This lid closes a small toy gearbox and carries its motor. Datum: z 0 at mid-robot on the wheel's axis; y up, z outward, mm.
- Case: rim on z 33.6, a track round y 0 and y 50.65, inner radius 13.9, outer 15.3. 2.2 screws at x ±17.3, y 20 and 50.65.
- Motor, 130 size: front face on z 32, axis y 50.65, boss 6.1, flats 15.1 apart in y. A clamp behind it uses the upper screws. It stalls at 3.7 mN m, and its 9-tooth pinion meshes with the first cluster, 11.65 away.
- Clusters at y 39, 27, 15 start at z 34, 36.8, 39.6 with 18.7 wheels, 2.1 thick. Their 1.5 pins start at z 32.6, 33.6, 34.6.
- Output gear: 4.5 tail on y 0, ending at z 32.1, shoulder at z 33.75.
- Grease must stay in.
- 60,000 a year.

The small pinion has little overlap with its wheel, so the motor's position matters most. A 6.2 mm hole pilots the 6.1 mm boss directly in the lid that also holds the first cluster's pin. Two cheeks, 7 mm long, stand 0.12 mm off the motor's flats and keep it from turning.

The lid is a 1.6 mm plate moulded in PA6, in which the output gear's tail can run without a bush, in a 4.7 mm bore. A 1.2 mm high lip centres the lid in the case with about 0.1 mm of play.

Three posts rise to within 0.15 mm of the clusters and hold their pins in blind holes. They are only 3.6 mm across at the tip, which leaves 0.8 mm to the neighbouring cluster's wheel. Where the first pin sits low, a small pad on the outside thickens the plate.

The model, in CadQuery:

```python
"""Gear lid."""

from math import radians, tan
import cadquery as cq

DRAFT = 0.7
MODULE = 0.6
MOTOR_TEETH, WHEEL_TEETH, PINION_TEETH, OUTPUT_TEETH = 9, 30, 10, 40
LEVEL = 2.8
FIRST_LEVEL = 34
END_PLAY = 0.15
TAIL_D = 4.5
PIN_D = 1.5
PIN_STARTS = (32.6, 33.6, 34.6)
PIN_BOSS = 3.6
LID_IN = 32
LID_T = 1.6
CASE_R = 15.5
CASE_WALL = 1.6
CASE_SCREW_X, LID_SCREW_Y = 17.3, 20
RUN = 0.2
MOTOR_FLATS = 15.1
MOTOR_BOSS = 6.1
MOTOR_PLAY = 0.1
STAGE_1 = MODULE * (MOTOR_TEETH + WHEEL_TEETH) / 2 - MOTOR_PLAY / 2  # contact ratio 1.17 with all play taken up
STAGE_2 = MODULE * (PINION_TEETH + WHEEL_TEETH) / 2
STAGE_4 = MODULE * (PINION_TEETH + OUTPUT_TEETH) / 2
CLUSTERS = [(STAGE_4 + (2 - k) * STAGE_2, FIRST_LEVEL + k * LEVEL) for k in range(3)]  # height over the axle, inner face
MOTOR_Y = CLUSTERS[0][0] + STAGE_1
CASE_RIM = LID_IN + LID_T
SMALL = (2.2, 8, 4.2, 1.83, 1.75, 2.5, 4.6)
UP = 1  # signs of z
DOWN = -1
SIDES = (1, -1)  # signs of x


def turned(profile, at=(0, 0, 0), way=UP):
    """A profile of (radius, height) revolved about way."""
    points = [(r, way * h) for r, h in profile]
    return cq.Workplane("XZ", origin=at).polyline(points).close().revolve(360, (0, 0), (0, 1))


def post(tip, way, d, length, draft=DRAFT):
    """A boss or core pin, d across at its tip, that widens along way."""
    return turned([(0, 0), (d / 2, 0), (d / 2 + length * tan(radians(draft)), length), (0, length)], tip, way)


def bore(mouth, way, d, depth, lead=0.3):
    """A straight hole with a lead-in."""
    return turned([(0, 0), (d / 2 + lead, 0), (d / 2, lead), (d / 2, depth), (0, depth)], mouth, way)


def stadium(radius, z):
    """The gear case's outline round the output and the motor, at height z."""
    return cq.Workplane("XY", origin=(0, MOTOR_Y / 2, z)).slot2D(MOTOR_Y + 2 * radius, 2 * radius, 90)


def case_screws():
    return [(side * CASE_SCREW_X, y) for y in (LID_SCREW_Y, MOTOR_Y) for side in SIDES]


lid = stadium(CASE_R - 0.15, LID_IN).extrude(LID_T)
inner_face = cq.Workplane("XY", origin=(0, 0, LID_IN))
ear_d = SMALL[6] + 1.4
for y in (LID_SCREW_Y, MOTOR_Y):
    lid = lid.union(inner_face.pushPoints([(0, y)]).slot2D(2 * CASE_SCREW_X + ear_d, ear_d).extrude(LID_T))
lid = lid.cut(inner_face.pushPoints(case_screws()).circle(SMALL[5] / 2).extrude(LID_T))

# lip that centres it in the case
lip = (
    stadium(CASE_R - CASE_WALL - 0.15, CASE_RIM)
    .extrude(1.2, taper=5)
    .cut(stadium(CASE_R - CASE_WALL - 1.45, CASE_RIM).extrude(1.2, taper=-5))
)
lid = lid.union(lip)

# cheeks on the motor's flats, which keep it from turning
cheeks = (
    cq.Workplane(cq.Plane(origin=(0, MOTOR_Y, LID_IN), xDir=(1, 0, 0), normal=(0, 0, -1)))
    .pushPoints([(0, way * (MOTOR_FLATS / 2 + 0.82)) for way in (1, -1)])
    .rect(11, 1.4)
    .extrude(7, taper=1)
)
lid = lid.union(cheeks)

for y, z in CLUSTERS:
    lid = lid.union(post((0, y, z - END_PLAY), DOWN, PIN_BOSS, z - LID_IN - 1))
lid = lid.union(post((0, CLUSTERS[0][0], LID_IN - 0.6), UP, PIN_BOSS - 0.6, 1, 10))

for (y, z), start in zip(CLUSTERS, PIN_STARTS):
    lid = lid.cut(bore((0, y, z - END_PLAY), DOWN, PIN_D + 0.05, z - END_PLAY - start + 0.1, 0.2))
lid = lid.cut(bore((0, 0, CASE_RIM), DOWN, TAIL_D + RUN, 3, 0.2))
lid = lid.cut(bore((0, MOTOR_Y, LID_IN), UP, MOTOR_BOSS + MOTOR_PLAY, 3))

result = lid
```
